- Covers the gap at each upper corner of a sheet-metal cabinet's sides, where deck, end panel and side panel meet. 8,000 a year; four such corners per machine, two of each hand.
- Datum: the centre of the deck's rolled corner, on the side panel's outer face. Both legs, along the top and down the end, have the same sizes.
- Deck: 1.21 mm sheet, 35 mm outside radius, running on straight along both legs; its raw edge stands 10.5 mm above the side panel.
- Frame faces at the legs' ends: they stand 11 mm high at the cabinet's edge and lean to 7 mm, 33 mm further in. Their ends lie 15.2 mm from the datum for the first 2.5 mm in from the edge, slant to 27.2 mm at 30.5 mm in, and stay at that to 33 mm in.
- Side panel: flat, with a hole for an M3 screw 4 mm inward of the datum in both directions; the nut is behind.
- A soft plug, 9 mm across and 6 mm long, hides the screw.
- Knocks, wiping, splashes; room temperature

Three bent sheets can't close a rounded corner between them, so a moulding covers it. Because both legs have the same sizes, the cap is symmetric about its diagonal, and one mould serves all four corners.

It is ABS, 12 mm high and 62 mm along each leg. A rebate, 0.2 mm inside the deck's sheet and 10.6 mm deep, takes the raw edge and leaves a lip over it. The face leans from 12 to 8 mm like the frame beside it, and stands 1 mm proud, which hides small differences in height. The legs' ends are slanted to match the frame's ends.

The inner edge reaches 5 mm past the frame, over the side panel, and has a 20 mm radius in its corner. That leaves room for the single M3 screw, which clamps cap and side panel together. The screw sits on a 2 mm floor at the bottom of the plug's 6 mm pocket.

The back is cored to a 2.5 mm skin, since a solid 12 mm section would sink as it cools.

The part in FreeCAD (millimetres):

```python
"""Corner cap. Symmetric about its diagonal, so one moulding serves four corners. The origin is the centre of the deck's roll, on the side panel."""

import math

import FreeCAD as App
import Part
from FreeCAD import Vector

SHEET = 1.21
CLEAR = {3: 3.4, 3.5: 3.8, 4: 4.5, 6: 6.6}
WALL = 2.5
PLAY = 0.2
DRAFT = 1
HALF_W = 109
SEAM_Z = 384
DECK_Z = 433
DECK_R = 35
FRAME_W = 33
FRAME_X = 105
SIDE_X = 98
CAP_OUT, CAP_IN, CAP_RIM, CAP_R, CAP_SCREW, CAP_H, CAP_SEAT = DECK_Z - SEAM_Z, 62, 5, 20, 39, 12, 2
PLUG_D = 9
PLUG_H = CAP_H - (HALF_W - FRAME_X) - CAP_SEAT
PLUG_TAPER = 0.06


def rounded_square(low, high, r, z):
    """A square wire from (low, low) to (high, high) at height z, with corners of radius r."""
    a, b, up = low + r, high - r, Vector(0, 0, 1)
    return Part.Wire([
        Part.makeCircle(r, Vector(a, a, z), up, 180, 270),
        Part.makeLine(Vector(a, low, z), Vector(b, low, z)),
        Part.makeCircle(r, Vector(b, a, z), up, 270, 360),
        Part.makeLine(Vector(high, a, z), Vector(high, b, z)),
        Part.makeCircle(r, Vector(b, b, z), up, 0, 90),
        Part.makeLine(Vector(b, high, z), Vector(a, high, z)),
        Part.makeCircle(r, Vector(a, b, z), up, 90, 180),
        Part.makeLine(Vector(low, b, z), Vector(low, a, z)),
    ])


def drafted_square(low, high, r):
    """A rounded square block of the cap's height, widening upwards by the draft."""
    grow = CAP_H * math.tan(math.radians(DRAFT))
    return Part.makeLoft([
        rounded_square(low, high, r, 0),
        rounded_square(low - grow, high + grow, r + grow, CAP_H),
    ], True, True)


def cap_dish(drop):
    """The room outside the cap's leaning face, lowered by drop."""
    far, fall = 2 * CAP_IN, HALF_W - FRAME_X
    return Part.makeLoft([
        rounded_square(-r, far + r, r, z - drop)
        for r, z in ((DECK_R - FRAME_W, CAP_H - fall), (DECK_R + FRAME_W, CAP_H + fall))
    ], True, True)


tip, reach, frame, screw = CAP_OUT - DECK_R, CAP_IN - DECK_R, FRAME_W - DECK_R, CAP_SCREW - DECK_R
rim, rebate, far = frame + CAP_RIM, DECK_R - SHEET - PLAY, 2 * CAP_IN

roll = Part.makeCircle(DECK_R, Vector(0, 0, 0), Vector(0, 0, 1), 180, 270)
sides = Part.makePolygon([Vector(x, y, 0) for x, y in (
    (0, -DECK_R), (tip, -DECK_R), (reach, frame), (reach, reach),
    (frame, reach), (-DECK_R, tip), (-DECK_R, 0),
)])
outline = Part.Face(Part.Wire([roll] + sides.Edges))
cap = outline.extrude(Vector(0, 0, CAP_H + 1))  # the dish trims the top to CAP_H

# draft on the inner wall
cap = cap.cut(drafted_square(rim, rim + far, CAP_R))
cap = cap.cut(cap_dish(0))

# cored from behind, but for the inner wall and the screw boss
core = Part.makeBox(2 * far, 2 * far, CAP_H, Vector(-far, -far, 0))
core = core.cut(cap_dish(WALL))
core = core.cut(drafted_square(rim - 2, rim - 2 + far, CAP_R + 2))
core = core.cut(Part.makeCone(PLUG_D / 2 + 1.6, PLUG_D / 2 + 1.8, CAP_H, Vector(screw, screw, 0)))
cap = cap.cut(core)

# rebate for the deck's edge
rebate_h = HALF_W - 0.4 - SIDE_X
edge = Part.makeBox(far, far, rebate_h, Vector(-far / 2, -far / 2, 0))
inside = Part.Face(rounded_square(-rebate, far - rebate, rebate, 0))
edge = edge.cut(inside.extrude(Vector(0, 0, rebate_h)))
cap = cap.cut(edge)

cap = cap.cut(Part.makeCone(PLUG_D / 2 - PLUG_TAPER, PLUG_D / 2 + PLUG_TAPER, 2 * PLUG_H,
                            Vector(screw, screw, CAP_SEAT)))
cap = cap.cut(Part.makeCylinder(CLEAR[3] / 2, CAP_SEAT, Vector(screw, screw, 0)))

result = cap.removeSplitter()
Part.show(result)
```
